In a toy's gearbox the motor lies at right angles to all the other shafts, and this wheel turns the drive through that corner. Distances count from the motor's axis along the wheel's own 2 mm steel shaft. The motor's acetal pinion has 10 teeth of module 0.5, runs at 9,000 rpm and lies between 6.1 and 9.9 mm from the wheel's axis; the next gear, acetal with 32 teeth, lies 7.9 to 9.9 mm along the shaft, on an axis 10.5 mm away. On the other side of the motor's axis, another wheel passes 4.9 mm away, and a 3.6 mm hub stands on that same 10.5 mm axis. The motor's shaft runs on past its pinion to 3.6 mm from the wheel's axis, and beyond the next gear the gearbox's wall stands at 10.2 mm. The wheel must cut the speed to a third and carry 6 mN m at a stall. It is greased, and 100,000 are needed a year.

A third of the speed from 10 teeth means 30, set as a crown on the wheel's face. A bevel pair would need exact axial setting of both gears; a crown lets the straight pinion slide along its axis without changing the mesh.

Crown and next pinion are one PA6 moulding, so no joint carries torque between them. PA6 runs against acetal at both meshes, which wears less than like on like.

The disc's radius is 8.4 mm, which leaves 10.5 − 8.4 − 1.8 = 0.3 mm to the hub beside it. Its back stops at 4.5 mm, 0.4 mm short of the passing wheel. The 10-tooth pinion spans 7.7 to 10.0 mm and covers the next gear's full width. At a stall its teeth carry 6 mN m/2.5 mm = 2.4 N. The 1.94 mm bore presses on the shaft.

CAD program (CadQuery, mm):

```python
"""Crown wheel."""

import math
import cadquery as cq

MODULE, SHIFT, BACKLASH = 0.5, 0.35, 0.05  # pinions are shifted out and wheels in; backlash is each gear's share
PINION = 10
CROWN = 30
SHAFT_D = 2
TIGHT = 0.06
BOX_IN = 10.2
CROWN_R = 8.4
CROWN_BACK = -4.5


def sin(degrees):
    return math.sin(math.radians(degrees))


def cos(degrees):
    return math.cos(math.radians(degrees))


def tan(degrees):
    return math.tan(math.radians(degrees))


def pilot(z, d, depth):
    """A cored hole with a lead-in."""
    return (
        cq.Workplane("XZ", origin=(0, 0, z))
        .polyline([(0, 0), (d / 2 + 0.3, 0), (d / 2, 0.3), (d / 2, depth), (0, depth)])
        .close()
        .revolve(360, (0, 0, 0), (0, 1, 0))
    )


def turned(*corners):
    """A solid of revolution about z through corners (r, z)."""
    return cq.Workplane("XZ").polyline(corners).close().revolve(360, (0, 0, 0), (0, 1, 0))


def pinion(z0, z1):
    """An involute spur gear with a tooth on +x."""
    pitch = MODULE * PINION / 2
    base, root, tip = pitch * cos(20), pitch + MODULE * (SHIFT - 1.25), pitch + MODULE * (SHIFT + 0.8)
    middle = (max(base, root) + tip) / 2

    def involute(r):
        a = math.acos(min(base / r, 1))
        return math.tan(a) - a

    def half(r):
        thickness = MODULE * (math.pi / 2 + 2 * SHIFT * tan(20)) - BACKLASH
        return math.degrees(thickness / (2 * pitch) + involute(pitch) - involute(r))

    def at(r, side, k):
        angle = 360 * k / PINION + side * half(r)
        return (r * cos(angle), r * sin(angle))

    outline = cq.Workplane("XY", origin=(0, 0, z0)).moveTo(*at(root, -1, 0))
    for k in range(PINION):
        if k:
            outline = outline.lineTo(*at(root, -1, k))
        outline = (
            outline.threePointArc(at(middle, -1, k), at(tip, -1, k))
            .lineTo(*at(tip, 1, k))
            .threePointArc(at(middle, 1, k), at(root, 1, k))
        )
    return outline.close().extrude(z1 - z0)


pitch, floor, top = MODULE * CROWN / 2, -3.25, -2.2


def section(r):
    """At each radius the tooth is the rack of the pinion's circle that rolls there."""
    rolls = r * PINION / CROWN
    angle = math.acos(pitch * cos(20) / r)
    gap = rolls * ((math.pi / 2 + 2 * SHIFT * tan(20)) / PINION + tan(20) - math.radians(20) - math.tan(angle) + angle)

    def half(z):
        return r * math.tan((math.pi * r / CROWN - gap - BACKLASH / 2 - (z + rolls) * math.tan(angle)) / r)

    return [
        (-half(floor), floor - 0.1),
        (half(floor), floor - 0.1),
        (half(floor), floor),
        (half(top), top),
        (-half(top), top),
        (-half(floor), floor),
    ]


inner, outer = 7.3, CROWN_R - 0.1
tooth = (
    cq.Workplane("YZ", origin=(inner, 0, 0))
    .polyline(section(inner))
    .close()
    .workplane(offset=outer - inner)
    .polyline(section(outer))
    .close()
    .loft(ruled=True)
)

wheel = turned((0, CROWN_BACK), (CROWN_R, CROWN_BACK), (CROWN_R, floor), (3.2, floor), (3.1, 7.7), (0, 7.7))
for k in range(CROWN):
    wheel = wheel.union(tooth.rotate((0, 0, 0), (0, 0, 1), 360 * k / CROWN))
wheel = wheel.union(pinion(7.7, BOX_IN - 0.2))
wheel = wheel.cut(pilot(CROWN_BACK, SHAFT_D - TIGHT, 15))

result = wheel
```
